Each joint of our couch robot turns on a hollow motor shaft; this one is for joints with a single brake. Take z from the reducer's input face, toward the motor.

From -22 to 0 the shaft sits in the reducer's input, bore 62, keyed. The motor's magnet ring, bore 80, is bonded on from 8 to 60. A 65 x 85 x 10 ball bearing stands from 66 to 76. The brake's hub, bore 62 and keyed, lies between 79 and 101. An encoder ring with a 60 bore sits from 102 to 108.

A 45 mm cable tube runs through the middle and turns separately. It needs a 55 x 45 x 6 bearing inside your shaft's rear end and a 52 x 45 x 4 lip seal inside its front end. Keys are 6 x 6 x 16. Torque is 36 N m, speed up to 335 rpm. Nine a year.

All the seats must run true to each other, so this is a lathe job: C45 bar, 130 mm long, then two keyways milled and the whole blackened.

The outside steps down from the motor, so parts slide on in order: 80 under the magnets, 65 for the bearing with a shoulder of 71 before it, 62 for the brake, 60 for the encoder ring. The bearing's seat is 0.02 over size for a press fit; the others are slightly under. At the front, 62 goes into the reducer.

The bore is 48, which leaves 1.5 mm round the cable tube. It opens to 52 for the seal and to 55 for the tube's bearing.

The keyways are 3.5 deep, centred at z = -11 and 90, and leave 3.5 mm of wall over the 48 bore, or 1.5 where the front one runs 1 mm over the seal's seat. At 36 N m a key pushes with 36 / 0.031 = 1.16 kN. On 10 mm of straight flank about 3.3 high that is 35 MPa, easy for C45.

The part in FreeCAD (millimetres):

```python
"""Rotor shaft."""

import FreeCAD as App
import Part
from FreeCAD import Vector

BRAKES = 1
INPUT_L = 24
PRESS = 0.02
END_WALL = 66
HOUSING_L = 78
SHAFT_D, SHAFT_END, SHAFT_BORE, RING_SEAT = 80, 62, 48, 60
ROTOR_BEARING = (65, 85, 10)
TUBE_BEARING, TUBE_SEAL = (45, 55, 6), (52, 4)  # a 61709 centres the cable tube under its encoder ring; a lip seal keeps the grease in the reducer
KEY = 6, 6, 16
BRAKE_L = 24


def turned(profile):
    """A round piece about z, from its half section (radius, z)."""
    points = [Vector(r, 0, z) for r, z in profile]
    face = Part.Face(Part.makePolygon(points + points[:1]))
    return face.revolve(Vector(0, 0, 0), Vector(0, 0, 1), 360)


def brakes_end(brakes):
    return HOUSING_L + brakes * BRAKE_L


def shaft_profile(brakes):
    end, body, seat, top, tip = SHAFT_END / 2 - 0.01, SHAFT_D / 2 - 0.03, (ROTOR_BEARING[0] + PRESS) / 2, brakes_end(brakes), RING_SEAT / 2 - 0.02
    bearing, floor, seal, lip = (TUBE_BEARING[1] - PRESS) / 2, top + 6 - TUBE_BEARING[2], TUBE_SEAL[0] / 2, 2 - INPUT_L + TUBE_SEAL[1]
    bore = [(bearing + 0.3, top + 6), (bearing, top + 5.7), (bearing, floor), (bearing - 1.5, floor), (bearing - 1.5, floor - 1), (SHAFT_BORE / 2, floor - 1), (SHAFT_BORE / 2, lip), (seal, lip), (seal, 2.5 - INPUT_L)]
    return [(seal + 0.5, 2 - INPUT_L), (end - 0.5, 2 - INPUT_L), (end, 2.5 - INPUT_L), (end, 0), (body, 0), (body, END_WALL - 5), (body - 1, END_WALL - 4), (seat + 3, END_WALL - 4), (seat + 3, END_WALL), (seat, END_WALL), (seat, HOUSING_L - 1.5),
            (seat - 0.5, HOUSING_L - 1), (end, HOUSING_L - 1), (end, top - 0.5), (end - 0.5, top), (tip, top), (tip, top + 5.5), (tip - 0.5, top + 6), *bore]


def key_places(brakes):
    return [-INPUT_L / 2 + 1] + [HOUSING_L + BRAKE_L * (k + 0.5) for k in range(brakes)]


def key_slot(x, z):
    """The room of a round-ended key along z, from x outwards."""
    r, half = KEY[0] / 2, (KEY[2] - KEY[0]) / 2
    a, b = Vector(x, -r, z - half), Vector(x, r, z - half)
    c, d = Vector(x, r, z + half), Vector(x, -r, z + half)
    wire = Part.Wire([
        Part.Arc(a, Vector(x, 0, z - half - r), b).toShape(),
        Part.LineSegment(b, c).toShape(),
        Part.Arc(c, Vector(x, 0, z + half + r), d).toShape(),
        Part.LineSegment(d, a).toShape(),
    ])
    return Part.Face(wire).extrude(Vector(KEY[1], 0, 0))


KEY_FLOOR = SHAFT_END / 2 - 3.5  # DIN 6885

part = turned(shaft_profile(BRAKES))
for z in key_places(BRAKES):
    part = part.cut(key_slot(KEY_FLOOR, z))

result = part.removeSplitter()
Part.show(result)
```
